- A robot has a cross rail behind its shoulders, with a mast and camera on it. The rail sways fore and aft; this part ties each of its ends to the body.
- Datum: the M5 thread in the rail's end face.
- The other fixing is an M4 nut in the body's side, 50 mm further forward and 146 mm lower. Both faces lie in one upright plane.
- Rail: 20 x 20 mm profile.
- Load: mast and head weigh about 1 kg. Allow 50 N along the line between the screws, push or pull, for knocks.
- It sits on the robot's outside, next to the arm, so keep it flat.
- Outdoors in snow. 2 a year, one on each side.

Both faces lie in one plane, so a flat strip is enough, with no bends. The screws are √(50² + 146²) = 154 mm apart.

I cut it by laser from 3 mm 5052-H32 sheet, which needs no coating in snow. It is 14 mm wide with round ends, and stands out by only 3 mm beside the arm.

Pushing is the worse case, because a thin strip buckles. With I = 14 × 3³ / 12 = 31.5 mm⁴, it holds π² × 70,000 × 31.5 / 154² = 0.9 kN, far above 50 N. At the larger hole (14 − 5.5) × 3 = 25.5 mm² remain, which gives 2 MPa.

The holes are 5.5 mm for the rail's M5 and 4.5 mm for the body's M4. The strip has no left or right hand.

The part in build123d (millimetres):

```python
"""Strut, drawn flat: x forward, y up, from the robot's origin. The datum, the rail's M5 thread, is at (-102, 336)."""

import math
from build123d import *

CLEARANCE = {2.5: 2.9, 3: 3.4, 4: 4.5, 5: 5.5, 6: 6.6}
REAR_X = -92
PROFILE = 20
RAIL_Z = 336
RAIL_X = REAR_X - PROFILE / 2
STRUT_FOOT, STRUT_W, STRUT_T = (-52, 190), 14, 3
DOWN = (Align.CENTER, Align.CENTER, Align.MAX)


def top(points, z):
    return [Pos(u, v, z) for u, v in points]


def polar(r, angle, centre=(0, 0)):
    return centre[0] + r * math.cos(math.radians(angle)), centre[1] + r * math.sin(math.radians(angle))


def drill(places, d, depth):
    with Locations(*places):
        Cylinder(d / 2, depth, align=DOWN, mode=Mode.SUBTRACT)


def clear(places, size, depth):
    drill(places, CLEARANCE[size], depth)


def belt(*circles):
    """The outline of a belt round circles (u, v, radius), taken anticlockwise."""
    runs = []
    for a, b in zip(circles, circles[1:] + circles[:1]):
        side = math.degrees(math.atan2(b[1] - a[1], b[0] - a[0]) - math.acos((a[2] - b[2]) / math.dist(a[:2], b[:2])))
        runs.append((polar(a[2], side, a), polar(b[2], side, b), side, b))
    with BuildSketch() as shape:
        with BuildLine():
            for (start, end, side, b), following in zip(runs, runs[1:] + runs[:1]):
                Line(start, end)
                ThreePointArc(end, polar(b[2], side + (following[2] - side) % 360 / 2, b), following[0])
        make_face()
    return shape.sketch


with BuildPart() as part:
    extrude(belt((RAIL_X, RAIL_Z, STRUT_W / 2), (*STRUT_FOOT, STRUT_W / 2)), STRUT_T)
    clear(top([(RAIL_X, RAIL_Z)], STRUT_T), 5, STRUT_T)
    clear(top([STRUT_FOOT], STRUT_T), 4, STRUT_T)

result = part.part
```
